Inside the lid of a 450 °C wafer hot plate, a lining is to throw heat back, keep the outer shell cooler and be wiped clean of condensed solvent.

Datum: middle of the lid, at its lower edge, whose front rests on the deck; x to the rear.
- Lid inside: 280 x 251, corner radius 16.5, top at 52.8.
- A bar 4.8 thick lies on the rear wall from z 4 up.
- Fixing faces with M3 threads: x ±76, y ±112.5, z 12, facing inwards.
- Below stand wafer stops up to 35 above the deck.
- Gas holes in the deck, from x -122.5 to 125.5 and y ±96, must open inside the lining.
- It must come out for cleaning.
- Volume: 200 a year, on a press brake.

Mirror-polished stainless 304 reflects the heat, stands solvent and wipes clean. At 0.61 mm it folds easily on the brake and adds little to a lid that is lifted by hand. I buy the sheet mirror-polished and fold it under its protective film, which comes off before first heating: a polishing wheel would not reach into the corners and would warp so thin a tray.

It is a tray, 254 x 224 x 42, hung open side down. Four M3 screws from inside hold it and release it. The fixing faces stand 225 apart, but a tray of that width would leave nothing for paint or folding tolerance, and its stiff ceiling could jam between the faces on its way in or out. At 224 it has 0.5 mm on each side, and the screws draw its thin walls out to the faces. The length keeps the gas holes inside, with 0.9 mm to spare at the rear. The ceiling is 43.4 mm above the lid's edge and clears the stops by 8 mm. Behind it 8.8 mm of air separates it from the lid's top.

A rim, 12 mm wide at the sides and 11.5 mm at front and rear, turns outwards and covers the gap to the lid's walls, stopping 1.5 mm short of them. At the sides the screws draw it out by about 0.7 mm, which leaves 0.8; a gap of 1 mm would shrink to 0.3, too little for paint and folding tolerance. It sits 2 mm above the lid's edge, so the lid and not the thin rim rests on the deck, and it passes 1.4 mm under the rear bar.

CAD program (build123d, mm):

```python
"""Liner. Mirror tray, drawn open side up: z 0 is the outer face of its ceiling, which hangs 44 above the lid's edge.
The lid's middle lies at x -1.5."""

from build123d import *

LINER_T = 0.61
CLEAR = {3: 3.4, 4: 4.5, 5: 5.5}
SEAM = 0.1
ROOT_GAP = 0.2
REAR = 140
WIDTH = 254
CORNER = 18
LID_FRONT = -143
# The fixing faces stand 225 apart: the tray passes between them, and its screws draw the side walls and their rim out
LINER_L, LINER_W, LINER_H, LINER_RECESS, LINER_GAP = 254, 224, 42, 2, 3
LINER_SCREWS = 152
LINER_SCREW_Z = 12
LID_MIDDLE = (LID_FRONT + REAR) / 2


def corners(length, width):
    return [(a * length / 2, b * width / 2) for a in (-1, 1) for b in (-1, 1)]


def plan(front, inset):
    """The lid's round-cornered outline, set in by inset."""
    with BuildSketch() as s:
        with Locations(((front + REAR) / 2, 0)):
            RectangleRounded(REAR - front - 2 * inset, WIDTH - 2 * inset, CORNER - inset)
    return s.sketch


def channel(width, height, t, brim=0):
    """A folded U section by its outside sizes, with brims turned out; the inner radius is t."""
    with BuildSketch() as s:
        Rectangle(width / 2, height, align=Align.MIN)
        with Locations((0, t)):
            Rectangle(width / 2 - t, height, align=Align.MIN, mode=Mode.SUBTRACT)
        bends = {(width / 2, 0): 2 * t, (width / 2 - t, t): t}
        if brim:
            with Locations((width / 2, height - t)):
                Rectangle(brim, t, align=Align.MIN)
            bends |= {(width / 2 - t, height): 2 * t, (width / 2, height - t): t}
        for corner, radius in bends.items():
            fillet(s.vertices().sort_by_distance((*corner, 0))[0], radius)
        mirror(about=Plane.YZ)
    return s.sketch


def tray(length, width, height, t, brim=0):
    """Four walls folded up from a floor, edge to edge, with a relief in each corner; the end brims run on round the corners."""
    with BuildPart() as p:
        for plane, across, along in ((Plane.XZ, length, width), (Plane.YZ, width, length)):
            with BuildSketch(plane):
                add(channel(across, height, t, brim))
            extrude(amount=along / 2 - 2 * t - SEAM, both=True)
            with BuildSketch(plane):
                add(channel(across, height, t, brim))
                Rectangle(across, 5 * t, mode=Mode.SUBTRACT)
            extrude(amount=along / 2 - t - ROOT_GAP, both=True)
        with Locations(*corners(length, width)):
            Box(6 * t, 6 * t, 5 * t, mode=Mode.SUBTRACT)
        if brim:
            with BuildSketch(Plane.XY.offset(height)):
                Rectangle(length + 2 * brim, width + 2 * brim)
                Rectangle(length + 4 * t, width - t, mode=Mode.SUBTRACT)
                Rectangle(length - 2 * t + 2 * ROOT_GAP, width + 2 * brim, mode=Mode.SUBTRACT)
            extrude(amount=-t)
    return p.part


with BuildPart() as p:
    with Locations((LID_MIDDLE, 0)):
        add(tray(LINER_L, LINER_W, LINER_H, LINER_T, CORNER))
    extrude(plan(LID_FRONT, LINER_GAP), amount=LINER_H, mode=Mode.INTERSECT)
    with BuildSketch(Plane.XZ), Locations((LID_MIDDLE, LINER_H + LINER_RECESS - LINER_SCREW_Z)):
        with GridLocations(LINER_SCREWS, 0, 2, 1):
            Circle(CLEAR[3] / 2)
    extrude(amount=WIDTH, both=True, mode=Mode.SUBTRACT)

result = p.part
```
